Design the floor of a narrow gas cabinet. Dimensions are from the centre of the cabinet's footprint, with x along its length.

- **Job:** close the cabinet's underside, join its frame to its feet, and let in the air that the exhaust draws through.
- **Frame:** 30 mm square steel tube, 820 x 400 mm outside. Four corner posts and the bottom rails stand on this part.
- **Feet:** four M12 levelling feet pass through at x ±345, y ±152 into 30 mm round threaded bosses on its upper face.
- **Anchors:** two M12 floor studs pass through at (-150, -152) and (150, 152), with a nut above and below.
- **Air:** it leaves through a roof spigot of 96 mm bore. The inlet here must be larger than that. About 40 mm is free underneath.
- **Load:** an estimated 105 kg in all. On uneven ground two feet may carry it, 105 x 9.81 / 2 = 515 N each.
- **Surroundings:** indoors, 20 to 45 °C.
- **Quantity:** 40 a year.

The floor has to tie a tube frame to its feet and still breathe. A flat plate does both, so I laser-cut it from 3 mm S235, which welds to the steel posts and needs no tooling for 40 a year. It is powder coated together with the welded frame.

- **Outline:** 820 x 400 mm, flush with the frame, so posts and rails stand on it fully.
- **Air inlet:** six slots of 200 x 10 mm give about 119 cm². The spigot's 96 mm bore has 72 cm², so the floor isn't the narrowest point.
- **Slot position:** they lie between x -305 and -170 and end 70 mm short of the long rails. That leaves whole plate round every foot and stud. Webs of 15 mm stand between them.
- **Foot holes:** four of 13.5 mm. Their axes are only 18 mm inside the long rails, so a foot's 515 N bends the plate with just 515 x 0.018 = 9.3 N m.
- **Stud holes:** two more of 13.5 mm, one near the front and one near the back, hold the narrow cabinet against tipping either way.

The part in build123d (millimetres):

```python
"""Gas floor."""

from build123d import *

SIDES = (-1, 1)  # near, far
HERE = Location()
ADD, CUT = Mode.ADD, Mode.SUBTRACT
ON = (Align.CENTER, Align.CENTER, Align.MIN)


def level(z):
    return Pos(0, 0, z)


def grid_of(us, vs):
    return [(u, v) for u in us for v in vs]


def both(size):
    return -size, size


CLEARANCE = {3: 3.4, 4: 4.5, 5: 5.5, 6: 6.6, 8: 9, 10: 11, 12: 13.5}
GAS_X0 = 570
GAS_X1 = 1390
GAS_Y0 = 600
GAS_Y1 = 1000
GAS_PLATE_T = 3
GAS_X, GAS_Y = (GAS_X0 + GAS_X1) / 2, (GAS_Y0 + GAS_Y1) / 2
GAS_AT, GAS_FOOT_SPOTS = Pos(GAS_X, GAS_Y, 0), grid_of(both(345), both(152))
GAS_ANCHORS = [GAS_AT * Pos(150 * s, 152 * s) for s in SIDES]  # the narrow cabinet is bolted down at its front and back


def discs(d, z0, z1, spots=((0, 0),), mode=ADD, at=HERE):
    """Upright cylinders at spots."""
    with Locations(*[at * Pos(u, v, z0) for u, v in spots]):
        Cylinder(d / 2, z1 - z0, align=ON, mode=mode)


def holes(d, z0, z1, spots=((0, 0),), at=HERE):
    discs(d, z0, z1, spots, CUT, at)


def raise_sketch(sketch, z0, z1, at=HERE, mode=ADD):
    extrude(at * level(z0) * sketch, z1 - z0, dir=Plane(at).z_dir, mode=mode)


def prism(points, z0, z1, at=HERE, r=0, mode=ADD):
    with BuildSketch() as outline:
        Polygon(*points, align=None)
        if r:
            fillet(outline.vertices(), r)
    raise_sketch(outline.sketch, z0, z1, at, mode)


def slab(w, h, z0, z1, at=HERE, r=0, mode=ADD):
    prism([(-w / 2, -h / 2), (w / 2, -h / 2), (w / 2, h / 2), (-w / 2, h / 2)], z0, z1, at, r, mode)


def slots(length, width, z0, z1, spots, angle=0, at=HERE, mode=CUT):
    with BuildSketch() as outline:
        with Locations(*spots):
            SlotOverall(length, width, rotation=angle)
    raise_sketch(outline.sketch, z0, z1, at, mode)


def seen_from(at, place):
    """A place of the product in the coordinates of the piece at at."""
    return at.inverse() * place


def bore_at(at, places, d, z0, z1):
    with Locations(*[seen_from(at, place) * level(z0) for place in places]):
        Cylinder(d / 2, z1 - z0, align=ON, mode=CUT)


def gas_deck():
    slab(GAS_X1 - GAS_X0, GAS_Y1 - GAS_Y0, 0, GAS_PLATE_T, r=2)


with BuildPart() as floor:
    gas_deck()
    slots(200, 10, 0, GAS_PLATE_T, grid_of(range(-300, -150, 25), [0]), 90)  # the exhaust draws air in here
    holes(CLEARANCE[12], 0, GAS_PLATE_T, GAS_FOOT_SPOTS)
    bore_at(GAS_AT, GAS_ANCHORS, CLEARANCE[12], 0, GAS_PLATE_T)

result = floor.part
```
